A robot's battery pack hangs under its deck, held by two of these, which a technician removes from below.

- Pack: 68 mm wide, 38 mm high, 1.1 kg, with long edges rounded to 9 mm. Other parts stop it sliding endways.
- Between pack and deck lies a 3 mm foam pad, 50 mm wide and 204 mm long, to be squeezed to 2 mm when the screws are tight.
- Deck: flat underside 103 mm above the floor, with M3 threads 45 mm either side of the pack's centreline. Keep 50 mm free above the floor.
- Shock when a carriage lands hard: 5 g, shared by both pieces. They sit on either side of the pack's middle, 30 and 46 mm from it.
- The pack's plastic sleeve must not be cut.
- Two a year.

The squeeze must come from the part's depth and not from the fitter's feel. So it is a stiff hat that bottoms on the deck: 40 mm deep inside for a 38 mm pack and 2 mm of compressed foam. Inside it is 68.4 mm wide, 0.2 mm clear on each side.

It is laser-cut from 1.5 mm 5052-H32, which bends without cracking, and folded four times. The screw holes are drilled after bending, so bend errors do not move them. The feet end 51 mm from the centreline.

The strap nearer the pack's middle takes 46 / 76 of the load. At 5 g each of its feet carries 1.1 × 49 × 46 / 76 / 2 = 16 N, about 10 mm from its screw. The squeezed foam pushes too: a soft one, at 10 kPa, adds up to 50 × 204 × 0.01 × 46 / 76 / 2 = 31 N. Over a 16 mm width with rounded edges these 47 N give 79 MPa, about half the 160 MPa at which 5052-H32 may yield. The foam must be chosen to be that soft. The width also spreads the pressure on the sleeve, and the inner corners clear the pack's rounded edges. Square, laser-cut edges can cut the sleeve, so both long edges are rounded to 0.5 mm on the pack's side before the strap is folded. The strap's underside is 61.5 mm above the floor.

The model, in build123d:

```python
"""Battery strap, as it hangs: z = 0 is the deck's underside, 103 mm above the floor, and x = 0 the pack's centreline."""

import math
from build123d import *

slot_play = 0.2
clearance = {2: 2.4, 3: 3.4, 4: 4.5, 5: 5.5, 6: 6.6}
sink_ratio = 2.24  # ISO 10642 head
battery_w = 68
battery_h = 38
pad_t = 3
pad_squeeze = 1
strap_t = 1.5
strap_w = 16
strap_screw_x = 45
strap_l = 102
strap_round = 0.5  # on both long edges, on the pack's side: square ones can cut its sleeve
Z = Vector(0, 0, 1)
BASE = (Align.CENTER, Align.CENTER, Align.MIN)
BOTH = (-1, 1)


def frame(origin, z=Z, x=None):
    return Location(Plane(origin=origin, x_dir=x, z_dir=z))


def corner(before, at, after, radius):
    """Start, middle and end of the arc that rounds a corner; a chamfer has no middle."""
    back, on = (before - at).normalized(), (after - at).normalized()
    if radius < 0:
        return at - back * radius, None, at - on * radius
    half = math.radians(back.get_angle(on)) / 2
    reach = radius / math.tan(half)
    return at + back * reach, at + (back + on).normalized() * (radius / math.sin(half) - radius), at + on * reach


def outline(corners):
    """A sketch through (x, y) or (x, y, corner radius)."""
    points = [Vector(p[0], p[1]) for p in corners]
    turns = [
        corner(points[k - 1], at, points[(k + 1) % len(points)], p[2]) if len(p) > 2 else (at, None, at)
        for k, (p, at) in enumerate(zip(corners, points))
    ]
    with BuildSketch() as sketch:
        with BuildLine():
            for (start, middle, end), following in zip(turns, turns[1:] + turns[:1]):
                if middle is not None:
                    ThreePointArc(start, middle, end)
                elif (end - start).length > 1e-6:
                    Line(start, end)
                if (following[0] - end).length > 1e-6:
                    Line(end, following[0])
        make_face()
    return sketch.sketch


def holes(points, along, d, depth, **more):
    return dict(points=[Vector(p) for p in points], along=Vector(along), d=d, depth=depth, **more)


def cleared(points, along, size, depth, countersunk=False):
    sink = {"countersink": sink_ratio * size} if countersunk else {}
    return holes(points, along, clearance[size], depth, **sink)


def drill(groups):
    """Cuts groups of holes into the part that is being built; a blind hole ends in the drill's point."""
    for hole in groups:
        radius, depth = hole.get("ream", hole["d"]) / 2, hole["depth"]
        with Locations(*[frame(p, hole["along"]) for p in hole["points"]]):
            Cylinder(radius, depth, align=BASE, mode=Mode.SUBTRACT)
            if "tap" in hole:
                Cylinder(hole["tap"] / 2, hole["tap_depth"], align=BASE, mode=Mode.SUBTRACT)
            if "countersink" in hole:
                Cone(hole["countersink"] / 2, 0, hole["countersink"] / 2, align=BASE, mode=Mode.SUBTRACT)
            if hole.get("blind"):
                with Locations((0, 0, depth)):
                    Cone(hole["d"] / 2, 0, 0.3 * hole["d"], align=BASE, mode=Mode.SUBTRACT)


strap_side, strap_h = battery_w / 2 + slot_play, battery_h + pad_t - pad_squeeze
strap_holes = [cleared([(side * strap_screw_x, 0, 0) for side in BOTH], -Z, 3, strap_t)]

t = strap_t
inner = [(strap_l / 2, 0), (strap_side, 0, 2 * t), (strap_side, -strap_h, t)]
outer = [(strap_side + t, -strap_h - t, 2 * t), (strap_side + t, -t, t), (strap_l / 2, -t)]
half = outer + inner
with BuildPart() as part:
    with BuildSketch(Plane.XZ):
        add(outline(half + [(-x, *rest) for x, *rest in reversed(half)]))
    extrude(amount=strap_w / 2, both=True)
    # From the two edges under the pack, the rounding runs on round the bends to the ends of the feet.
    fillet(part.edges().filter_by(Axis.X).group_by(Axis.Z)[1], strap_round)
    drill(strap_holes)

result = part.part
```
